An electrician must see a fuse and test its voltage through a closed switch cover. Design the sliding pane that allows this and otherwise keeps the live lugs covered.

Zero: pole centre, middle of the fuse, seat face of the cover; z forward.
- Lugs: 2.5 thick, at y ±32.25, ending 2.8 behind the seat. Test probes are 2 mm.
- Seat: 2.5 thick, 2.2 below the cover's front. Recess 42.4 wide, top at y 61.2, with a round bay of radius 6.2 about y 66.
- Opening: edges at x ±18.5, widened to ±19.9 over 6.8 mm at y -2 and -74 for putting the pane in. Lower sill at y -85.
- A fixed post behind the seat, at the left edge, has its top at y 2.1 and ends the slide after 13 mm down.
- On the middle pole the fuse monitor stands on the cover's front from y -84 to 1, across the pane's whole width.

It should stay shut by itself. Three per switch.

Clear polycarbonate, V0, shows the fuse and is tough enough for thin snap features, so pane, hooks and detent are one moulding.

The pane is 1.8 thick and 42 wide, which keeps it below the cover's front. Two probe holes of 2.4 lie 13 mm above the lugs. Shut, they face away from them; slid down, they sit over them. On the middle pole a monitor with a plain outline hides the lower hole, 33 mm below its top edge, and that lug cannot be tested through the closed cover. No change to the pane mends this, so the monitor's designer is asked for a notch 26 wide about x 0, from the top edge at y 1 down to -45. It leaves at least 12.7 round the hole's centre at y -32.25, which lets in a probe with a handle up to 25 thick. The notch needs closed walls, because the board beside it is live, and the monitor's board, lamps, test button and leads must make way for it. The middle pole's lower lug can be tested only with a monitor that has this notch.

Four hooks, 6 long, grip 1 mm behind the seat's edges. They are centred at y 18 and -54, so they enter the widened places with the pane 20 low. The post then limits it to 13, and the pane cannot fall out in use. The left upper hook meets that post.

A tongue 6 wide and 12 long carries a 0.4 mm bump that catches on the sill and holds the pane shut. Shallow rings give the thumb a grip and mark the holes.

The part in FreeCAD (millimetres):

```python
"""Window. The seat face, zero in the brief, lies at z = PANE_Z here; x and y are the brief's."""

import FreeCAD as App
import Part
from FreeCAD import Vector
from math import cos, radians, sin, tan

SIDES = (-1, 1)
DRAFT, WALL, PLAY = 0.6, 2.5, 0.2
BLADE_Z = 64
LUG_SPAN = 62
LUG_T = 2.5
LUG_Z = BLADE_Z + 48
LUG_Y = (LUG_SPAN + LUG_T) / 2
PANE_HALF, PANE_Y, PANE_Z, PANE_T, TAB_Y, TAB_R = 21, (-88.5, 61), 124.8, 1.8, 66, 6
SIGHT, SILL, SEAT_BACK = 18.5, -85, PANE_Z - WALL
PANE_TRAVEL = 13
PANE_HOOKS = (18, -54)
PANE_HOOK_L = 6
DETENT_X = -6.5
DETENT_W = 6
DETENT_ROOT = -73


def prism(points, direction):
    """A closed polygon through points, extruded along direction."""
    return Part.Face(Part.makePolygon(points + [points[0]])).extrude(direction)


def pane_outline():
    half, bottom, top = PANE_HALF, PANE_Y[0], PANE_Y[1]
    x, y = TAB_R * cos(radians(15)), TAB_Y + TAB_R * sin(radians(15))
    foot = x + (y - top) * tan(radians(15))
    corners = [(-x, y), (-foot, top), (-half, top), (-half, bottom), (half, bottom), (half, top), (foot, top), (x, y)]
    points = [Vector(px, py, PANE_Z) for px, py in corners]
    arc = Part.Arc(points[-1], Vector(0, TAB_Y + TAB_R, PANE_Z), points[0]).toShape()
    return Part.Face(Part.Wire(Part.makePolygon(points).Edges + [arc]))


top, catch = PANE_Z + PANE_T, SEAT_BACK - 0.1
window = pane_outline().extrude(Vector(0, 0, PANE_T))

cuts = []
for s in SIDES:  # probe holes
    cuts.append(Part.makeCylinder(1.2, PANE_T + 2, Vector(0, s * LUG_Y + PANE_TRAVEL, PANE_Z - 1)))

# detent tongue
slot = Part.makeBox(DETENT_W + 2, DETENT_ROOT - SILL + 1, PANE_T + 2, Vector(DETENT_X - DETENT_W / 2 - 1, SILL - 1, PANE_Z - 1))
tongue = Part.makeBox(DETENT_W, DETENT_ROOT - SILL + 1, PANE_T + 4, Vector(DETENT_X - DETENT_W / 2, SILL, PANE_Z - 2))
cuts.append(slot.cut(tongue))

# thumb rings, and rings round the probe holes and on the tongue
for x, y, r in ((0, TAB_Y, 5), (0, -48, 6), (0, LUG_Y + PANE_TRAVEL, 3.4), (0, -LUG_Y + PANE_TRAVEL, 3.4), (DETENT_X, DETENT_ROOT - 5, 2.2)):
    base = Vector(x, y, top - 0.5)
    cuts.append(Part.makeCylinder(r, 1.5, base).cut(Part.makeCylinder(r - 1, 1.5, base)))
window = window.cut(cuts)

bump = [(PANE_Z, SILL), (PANE_Z - 0.4, SILL + 0.5), (PANE_Z - 0.4, SILL + 1), (PANE_Z, SILL + 2)]
added = [prism([Vector(DETENT_X - DETENT_W / 2, y, z) for z, y in bump], Vector(DETENT_W, 0, 0))]

wide = PANE_HOOK_L / 2
narrow = wide - (PANE_Z - LUG_Z) * tan(radians(DRAFT))
for s in SIDES:  # hooks
    hook = [(-1.8, PANE_Z), (-PLAY, PANE_Z), (-PLAY, catch), (1, catch), (1, catch - 1.3), (-1.7, catch - 1.3)]
    for y in PANE_HOOKS:
        bar = prism([Vector(s * (SIGHT + x), y - PANE_HOOK_L, z) for x, z in hook], Vector(0, 2 * PANE_HOOK_L, 0))
        sides = [(y - wide, PANE_Z), (y + wide, PANE_Z), (y + narrow, LUG_Z), (y - narrow, LUG_Z)]
        block = prism([Vector(-PANE_HALF, py, pz) for py, pz in sides], Vector(2 * PANE_HALF, 0, 0))
        added.append(bar.common(block))

result = window.multiFuse(added).removeSplitter()
Part.show(result)
```
